The sheet deck over a mower's engine carries the fuel tank and is bolted to the cage's two side rails at six points. Design the support for one point; 1,800 are needed a year.

Datum: the rail's axis. The rail is a 34 mm tube of S235 with a 2 mm wall. The deck is 2 mm sheet parallel to it, with its underside 6 mm above the axis and an M8 bolt 58 mm inboard. The deck must come off from above with one spanner, as nobody can hold a nut over a hot engine.

If someone leans on the deck, one support may take 1 kN downward at its bolt. The engine shakes everything, and rain gets in.

One spanner from above means that the thread must be in the support itself. I therefore use 8 mm S235, which gives an M8 bolt a thread as long as its diameter. A wedge-lock washer under the head can deal with the shaking.

The tab is a flat plate, laser-cut, drilled and tapped, then welded to the rail's flank with its top 6 mm above the axis. From the bolt to the tube's surface is 58 - 17 = 41 mm. With 1 kN there, the weld end sees 41 N m; at 100 mm wide and 8 mm thick it has 1,067 mm³, so the stress is 38 MPa, about a sixth of what the steel bears.

It is the rail's wall that asks for this width. Reckoned as a ring, the 2 mm wall takes about 0.3 of the 41 N m, or 12 N m, in bending at the edge of each weld. Over the root of a plain 36 mm strip that would be 500 MPa, and even over twice that length 250 MPa, while S235 yields at 235 MPa. The tab therefore widens from 36 mm at its free end to 100 mm at the rail, and is welded along all of that, above and below, which brings the 500 MPa down to 180 MPa.

Beyond the bolt it runs on for 15 mm and ends in 8 mm corners. It is powder-coated with the cage.

CAD program (CadQuery, mm):

```python
"""Deck tab. The origin is the bolt's axis on the tab's underside; z points up and y to the rail, whose axis lies at y = 58, z = 2."""

import cadquery as cq

CAGE_TUBE = (34, 2)
TAB = (36, 56, 8)
TAB_ROOT = 100  # width at the rail: it spreads the bolt's load along the thin wall
DECK_BOLT_IN = 58

TAB_REACH = DECK_BOLT_IN - CAGE_TUBE[0] / 2

width, length, t = TAB
result = (
    cq.Workplane("XY")
    .polyline([
        (width / 2, TAB_REACH - length),
        (TAB_ROOT / 2, TAB_REACH),
        (-TAB_ROOT / 2, TAB_REACH),
        (-width / 2, TAB_REACH - length),
    ])
    .close()
    .extrude(t)
    .edges("|Z and <Y")
    .fillet(8)
    .faces(">Z")
    .workplane(origin=(0, 0, 0))
    .hole(8)
)
```
